Needed 2,400 times a year: the lid of a cast bowl on a spraying drone, which shuts in a speed controller and carries the motor with its 150 N of thrust and 6 N m of torque. From the motor's axis, the bowl's rim is a 97 mm circle that sweeps on 45 mm radii toward a 47 mm wide neck and stops at a wall 48.5 mm inboard, where it is still 52 mm wide, and four M3 screws come up through it on a 41 mm radius at 45° to the arm. The motor stands on a 46 mm flange with four M3 threads on a 19.5 mm radius, also at 45°, and a 29.95 mm spigot 1.5 mm long; a 24 mm bearing at the spigot's end must be kept in, a 12 mm shaft with a 15.4 mm circlip passes through, and three leads pass 31 mm outboard in a grommet for an 11 mm hole.

Every feature is a hole or an outline in one plane, so a flat plate does the job: 4 mm 6061, laser-cut. Only the pilot and the threads need the mill.

The pilot is 30 mm across and 1.6 mm deep, which centres the spigot and lets the flange seat first. Under it 2.4 mm of metal remains. The 20 mm centre hole clears the circlip by 2.3 mm all round, yet leaves a 2 mm ledge under the bearing's outer ring.

The bowl's screws thread straight into the plate. Four millimetres gives M3 eight turns, and thrust puts only 150 / 4 = 38 N on each, so no nuts are needed on top, where the motor's bell turns 2 mm above the plate. The motor's screws pass 3.4 mm holes from below. The outline lies 0.3 mm inside the 97 mm circle so that no edge overhangs.

The part in build123d (millimetres):

```python
"""Pod cover. The deck: it closes the bowl, on a bead of sealant, and carries the motor in a pilot."""

import math
from build123d import *

CLEAR = {3: 3.4, 4: 4.5, 5: 5.5}
GROMMET_D = 11
POD_D = 97
POD_SWEEP = 45
DECK_T = 4
DECK_INSET = 0.3
DECK_CORNER = 1
SADDLE_X = (-92, -52)
SADDLE_D = 47
SADDLE_WALL_X = -48.5
POD_SCREW_R = 41
PHASE_HOLE_X = 31
DECK_HOLE_D = 20
PILOT_D = 30
PILOT_DEPTH = 1.6
CARRIER_SCREW_R = 19.5
UP = (0, 0, 1)
DOWN = (0, 0, -1)


def polar(radius, degrees):
    return (radius * math.cos(math.radians(degrees)), radius * math.sin(math.radians(degrees)))


def round_bar(d, at, way, length, mode=Mode.ADD):
    add(Solid.make_cylinder(d / 2, length, Plane(origin=at, z_dir=way)), mode=mode)


def bore(d, at, way, depth):
    round_bar(d, at, way, depth, Mode.SUBTRACT)


def inside_corners(sketch):
    """The re-entrant corners of a sketch, which a cutter leaves round."""
    face = sketch.faces()[0]
    plane = Plane(face)
    around = [plane.x_dir * x + plane.y_dir * y for x, y in (polar(0.05, 5 + 15 * k) for k in range(24))]
    return [v for v in face.outer_wire().vertices() if sum(face.is_inside(Vector(v) + step) for step in around) > 13]


POD_SCREW_ANGLES = [45 + 90 * k for k in range(4)]
POD_SCREWS = [polar(POD_SCREW_R, angle) for angle in POD_SCREW_ANGLES]
CARRIER_SCREWS = [polar(CARRIER_SCREW_R, angle) for angle in POD_SCREW_ANGLES]


def pod_plan(inset=0):
    """A circle under the motor, which sweeps into the saddle."""
    with BuildSketch() as plan:
        Circle(POD_D / 2 - inset)
        Rectangle(-SADDLE_X[0], SADDLE_D - 2 * inset, align=(Align.MAX, Align.CENTER))
        fillet(inside_corners(plan.sketch_local), POD_SWEEP + inset)
    return plan.sketch


def cover_outline():
    with BuildSketch() as outline:
        add(pod_plan(DECK_INSET))
        split(bisect_by=Plane.YZ.offset(SADDLE_WALL_X + DECK_INSET))
        fillet(outline.vertices().group_by(Axis.X)[0], DECK_CORNER)
        Circle(DECK_HOLE_D / 2, mode=Mode.SUBTRACT)
        with Locations((PHASE_HOLE_X, 0)):
            Circle(GROMMET_D / 2, mode=Mode.SUBTRACT)
        with Locations(*CARRIER_SCREWS):
            Circle(CLEAR[3] / 2, mode=Mode.SUBTRACT)
    return outline.sketch


with BuildPart() as cover:
    extrude(cover_outline(), DECK_T)
    bore(PILOT_D, (0, 0, DECK_T), DOWN, PILOT_DEPTH)
    for x, y in POD_SCREWS:
        bore(3, (x, y, 0), UP, DECK_T)

result = cover.part
```
